A small circuit board with a lithium cell keeps a robot's encoders supplied when the power is off, and a fitter must be able to bring board and cell out together through the back of the robot's base. From the board's centre, its four 3.2 mm fixing holes lie at ±79 across and ±16 in height; the board is 170 by 44, and its solder side needs at least 5 mm of air. The opening that this hatch closes runs from −134 to 134 and from −26 to 28, with M6 threads round it at ±50 and ±148, 34 below and 36 above, and a 2 mm rubber gasket that must keep out dust and splashes; the yearly need is 300.

If the board hangs on the hatch, eight screws free both at once, and the board's 44 mm passes the 54 mm opening. The load is only a board and a cell, so 3 mm S235 sheet will do; it has to press the gasket evenly between screws that stand about 100 apart.

I cut it by laser to 320 by 86. That leaves 8 mm from the upper and lower screws to the edge, and 12 at the ends. Four reamed holes of 4.2 grip pressed-in M3 standoffs, 10 long. Since 3 mm of each sits in the sheet, the board stands 7 mm clear of it. The standoffs lie inside the opening, away from the gasket. The edge is broken and the hatch painted.

The part in CadQuery (millimetres):

```python
"""Battery hatch. y is the height over the underside of the robot's base, so the board's centre lies at x = 0, y = 74; the face z = 0 lies on the gasket."""

import cadquery as cq


def grid(xs, ys):
    return [(x, y) for x in xs for y in ys]


CLEAR = {3: 3.4, 4: 4.5, 5: 5.5, 6: 6.6, 8: 9, 10: 11, 12: 13.5, 16: 17.5, 20: 22}

HATCH_SCREWS = grid((-148, -50, 50, 148), (40, 110))
SHEET = 3
BOARD_SCREWS = grid((-79, 79), (-16, 16))
BOARD_Z = 74

STANDOFFS = [(x, y + BOARD_Z) for x, y in BOARD_SCREWS]

result = (
    cq.Workplane("XY")
    .center(0, 75)
    .rect(320, 86)
    .extrude(SHEET)
    .edges("|Z")
    .fillet(6)
    .faces(">Z")
    .workplane(origin=(0, 0, SHEET))
    .pushPoints(HATCH_SCREWS)
    .hole(CLEAR[6])
    .faces(">Z")
    .workplane(origin=(0, 0, SHEET))
    .pushPoints(STANDOFFS)
    .hole(4.2)
)
```
